Design a rib for a paper parasol; 32 go into each, 160,000 a year. Zero is its top pivot, x runs outward along the rib.

The pivot is a 1.2 mm cord at 25 mm from the shaft's axis, in a hub slot 2.8 mm wide that ends 5 mm inward of the cord and 4.5 mm above it. At x = 230 a strut, 2.5 mm wide and 6 mm deep with a round end, is pinned by another 1.2 mm cord. Open, it leaves 36 degrees below the rib, toward the hub; shut, it lies outward along the rib.

Paper is pasted on the back up to x = 582. It must be kept taut by the rib, whose back then forms an arc 10 mm high over 590 mm. Shut, the strut joints stand on a 45 mm radius, with 2.9 mm needed between ribs for cord and paper. Breeze: 0.6 N per rib. It gets damp.

The rib is a spring as well as a beam, so I choose split bamboo with its fibres unbroken along the back. It is a straight strip, routed from the belly side, drilled, and oiled except on the back, where the paste must hold; the paper pulls it into the arc.

At the hub the ribs are only 4.9 mm apart, so the head is 2.2 mm wide, with 0.6 mm of play in its slot. It widens to 6 mm at x = 150. The pivot lies 2 mm under the back, so the paper there hardly moves.

At the strut the rib is 9 mm deep. A 2.8 mm slit takes the strut and leaves 1.6 mm cheeks and about 2 mm of skin. It runs from 215 to 267, for both positions of the strut.

From x = 280 the rib is 3 mm deep, so that it bends: the arc needs about 0.4 N at the tip. The tip ends at 590, rounded and 4 mm wide.

The part in CadQuery (millimetres):

```python
"""Rib. Drawn as it sits. Its fibres run along the back, and it is deepest at the strut's joint."""

from math import sqrt
import cadquery as cq

CORD_HOLE = 1.5
RIB_L, RIB_W = 590, 6
RIB_BOW = 10  # a rib is a straight strip, sprung to this bow by the paper in the last 14 mm of the stroke: about 20 N at the runner
TIP_DEPTH, TIP_W, TIP_L = 3, 4, 8
PIVOT_SINK, HEAD_END = 2, 3  # the pivot lies close under the paper, which so moves little at the crown
HEAD_DEPTH, HEAD_W, HEAD_L, NECK_L = 4.5, 2.2, 8, 150  # thinned to fold, and to swing free in the hub's slot when damp
JOINT_X, JOINT_DEPTH, JOINT_SINK = 230, 9, 5.5  # the strut's joint
SWELL_FROM, SWELL_END, WAIST_X = 200, 240, 280  # beyond the waist it is as thin as at the tip
SLIT_SKIN, SLIT_FROM, SLIT_TO = 2, 216, 266
SLOT_W = 2.8
BOW_R = RIB_L**2 / (8 * RIB_BOW) + RIB_BOW / 2


def back(x, depth=0):
    """A point of a rib, so deep under its back."""
    return x, PIVOT_SINK + RIB_BOW - BOW_R + sqrt(BOW_R**2 - (x - RIB_L / 2) ** 2) - depth


JOINT = back(JOINT_X, JOINT_SINK)
SLIT_FLOOR = back(JOINT_X, SLIT_SKIN)[1]
RIB_FLANK = [(-HEAD_END, HEAD_W / 2), (HEAD_L, HEAD_W / 2), (NECK_L, RIB_W / 2), (RIB_L - TIP_L, RIB_W / 2), (RIB_L - TIP_W / 2, TIP_W / 2)]
PROFILE_END = RIB_L + 1  # the side profile runs past the tip, which is rounded in plan
RIB_BELLY = [(-HEAD_END, HEAD_DEPTH), (SWELL_FROM, JOINT_DEPTH), (SWELL_END, JOINT_DEPTH), (WAIST_X, TIP_DEPTH), (PROFILE_END, TIP_DEPTH)]

top, belly = [back(-HEAD_END), back(PROFILE_END)], [back(*spot) for spot in RIB_BELLY]
profile = cq.Workplane("XZ").moveTo(*top[0]).radiusArc(top[1], BOW_R).lineTo(*belly[-1])
for point in reversed(belly[:-1]):
    profile = profile.radiusArc(point, -BOW_R)
rib = (
    profile.close()
    .pushPoints([(0, 0), JOINT])
    .circle(CORD_HOLE / 2)
    .extrude(RIB_W / 2, both=True)
)

# thinned toward the head, and rounded at the tip
other_flank = [(x, -y) for x, y in reversed(RIB_FLANK)]
plan = (
    cq.Workplane("XY")
    .polyline(RIB_FLANK)
    .threePointArc((RIB_L, 0), other_flank[0])
    .polyline(other_flank[1:], includeCurrent=True)
    .close()
    .extrude(2 * RIB_BOW, both=True)
)
rib = rib.intersect(plan)

# slit for the strut
slit = (
    cq.Workplane("XY", origin=((SLIT_FROM + SLIT_TO) / 2, 0, SLIT_FLOOR))
    .slot2D(SLIT_TO - SLIT_FROM + SLOT_W, SLOT_W)
    .extrude(-JOINT_DEPTH)
)
result = rib.cut(slit)
```
